- Turns the tool-twist drive through a right angle inside a robot wrist. Datum: the apex where the gear axes cross.
- Mates at 90° with an equal gear: 14 teeth, module 3.5, straight, face 9 mm.
- A larger mitre pair shares the apex. Its teeth begin 40 mm out along the pitch cone.
- Two ball bearings, 15 x 28 x 7 mm, at 33 to 40 mm and 105 to 112 mm, carry it inside a hollow gear with a 24 mm bore.
- The drive shaft ends at 130 mm in a splined socket: module 0.6, 23 teeth, 22 mm deep, then a 12.8 mm bore to 162 mm. The pinion must slide in blind, during assembly.
- 36 N m at peak, both ways, 2,600 rpm, grease.
- 1,200 a year.

Gear and shank are one piece, because a joint between them would not fit inside 15 mm bearings. The teeth end 34.7 mm from the apex along the cone, so the pinion nests inside the larger pair.

16MnCr5 is turned, the mitre teeth are milled, the spline is hobbed, and the piece is case hardened. Straight teeth can be cut on an ordinary mill; they run louder than spiral ones.

A 20 mm shoulder at 33 mm stops the first bearing, and a circlip at 112 mm holds the second, so the gear stays put axially while the spline floats. The spline runs from 131 to 151 mm. Ahead of it the shank is relieved to 12 mm so the hob can run out. That is the weakest section: 36 N m gives 106 MPa in shear. Beyond the spline an 8 mm long nose of 12 mm enters the shaft's bore first and guides the blind fit.

The part in CadQuery (millimetres):

```python
"""Twist pinion."""

import math
import cadquery as cq

LEAD = 0.5  # lead-in chamfer
TIGHT = 0.01  # interference of a bearing's seat (k5, N7) and of a dowel (m6)
BACKLASH = 0.04  # off the thickness of every tooth, so twice that in a mesh

MITRE_MODULE, MITRE_FACE, MITRE_TIP, MITRE_ROOT = 3.5, 9, 0.9, 1.4


def half_gap(module, teeth, radius):
    """Half the angle between two 20 degree involute teeth at a radius."""
    angle = math.radians(20)
    there = math.acos(min(1, module * teeth / 2 * math.cos(angle) / radius))
    return (math.pi / 2 + BACKLASH / module) / teeth + math.tan(there) - there - math.tan(angle) + angle


def cut_gaps(body, gap, teeth):
    gaps = cq.Workplane("XY").polarArray(0, 180 / teeth, 360, teeth).eachpoint(lambda loc: gap.moved(loc))
    return body.cut(gaps)


def spur_gap(module, teeth, low, high):
    pitch_r = module * teeth / 2
    radii = [pitch_r + module * k for k in (-1.25, -0.9, -0.5, 0, 0.5, 1.1)]
    angles = [half_gap(module, teeth, r) for r in radii]
    flank = [(r * math.cos(a), r * math.sin(a)) for r, a in zip(radii, angles)]
    flank[0] = (flank[0][0], flank[0][1] - 0.1 * module)  # root fillet
    other = [(x, -y) for x, y in reversed(flank)]
    return (
        cq.Workplane("XY", origin=(0, 0, low))
        .moveTo(*flank[0])
        .lineTo(*flank[1])
        .spline(flank[2:], includeCurrent=True)
        .lineTo(*other[0])
        .spline(other[1:-1], includeCurrent=True)
        .lineTo(*other[-1])
        .close()
        .extrude(high - low)
        .val()
    )


def mitre_point(teeth, height):
    """(radius, distance from the apex) on a mitre gear's back cone, so many modules over the pitch circle."""
    r, step = MITRE_MODULE * teeth / 2, MITRE_MODULE * height / math.sqrt(2)
    return r + step, r - step


def mitre_toe(teeth):
    return 1 - MITRE_FACE / (MITRE_MODULE * teeth / math.sqrt(2))


def mitre_head(teeth):
    """The blank's corners: toe root, toe tip, heel tip, heel root."""
    heel = [mitre_point(teeth, MITRE_TIP), mitre_point(teeth, -MITRE_ROOT)]
    return [(r * mitre_toe(teeth), z * mitre_toe(teeth)) for r, z in heel[::-1]] + heel


def mitre_gap(teeth):
    """The gap on +X, with a round root; it tapers to the apex."""
    r, flank = MITRE_MODULE * teeth / 2, []
    for height in (1.15, 0.7, 0.3, 0, -0.3, -0.6, -0.9):
        radius, z = mitre_point(teeth, height)
        angle = half_gap(MITRE_MODULE, teeth * math.sqrt(2), radius * math.sqrt(2)) * math.sqrt(2)
        point = cq.Vector(radius * math.cos(angle), radius * math.sin(angle), z)
        flank.append(point * (2 * r / (point.x + point.z)))
    other = [cq.Vector(p.x, -p.y, p.z) for p in reversed(flank)]
    floor = (flank[-1] + other[0]) * 0.5 + cq.Vector(-1, 0, 1).normalized() * flank[-1].y
    section = cq.Wire.assembleEdges(
        [
            cq.Edge.makeSpline(flank),
            cq.Edge.makeThreePointArc(flank[-1], floor, other[0]),
            cq.Edge.makeSpline(other),
            cq.Edge.makeLine(other[-1], flank[0]),
        ]
    )
    return cq.Solid.makeLoft([section.scale(s) for s in (mitre_toe(teeth) - 0.03, 1.03)], True)


TWIST_SPLINE = (0.6, 23, 131, 151)  # module, teeth, low, high
HOB_RUN_OUT = 14
SMALL_MITRE = 14
TWIST_NECK = (12, TWIST_SPLINE[2] - HOB_RUN_OUT, TWIST_SPLINE[2])
CLIP_GROOVE = (14.3, 112, 113.1)

# blank, as (radius, height)
head = mitre_head(SMALL_MITRE)
seat_r, seat_end = (15 + TIGHT) / 2, TWIST_NECK[1] + 2
spline_end = TWIST_SPLINE[3]
profile = [
    *head,
    (head[-1][0], 29),
    (10, 29),
    (10, 33 - LEAD),
    (10 - LEAD, 33),
    (seat_r, 33),
    (seat_r, seat_end),
    (7.4, seat_end),
    (7.4, spline_end - LEAD),
    (7.4 - LEAD, spline_end),
    (6, spline_end),
    (6, 159 - LEAD),
    (6 - LEAD, 159),
    (0, 159),
    (0, head[0][1]),
]
part = cq.Workplane("XZ").polyline(profile).close().revolve(360, (0, 0, 0), (0, 1, 0))

for d, low, high in (CLIP_GROOVE, TWIST_NECK):
    part = part.cut(cq.Workplane("XY", origin=(0, 0, low)).circle(d / 2 + 3).circle(d / 2).extrude(high - low))

part = cut_gaps(part, mitre_gap(SMALL_MITRE), SMALL_MITRE)
part = cut_gaps(part, spur_gap(*TWIST_SPLINE), TWIST_SPLINE[1])

result = part
```
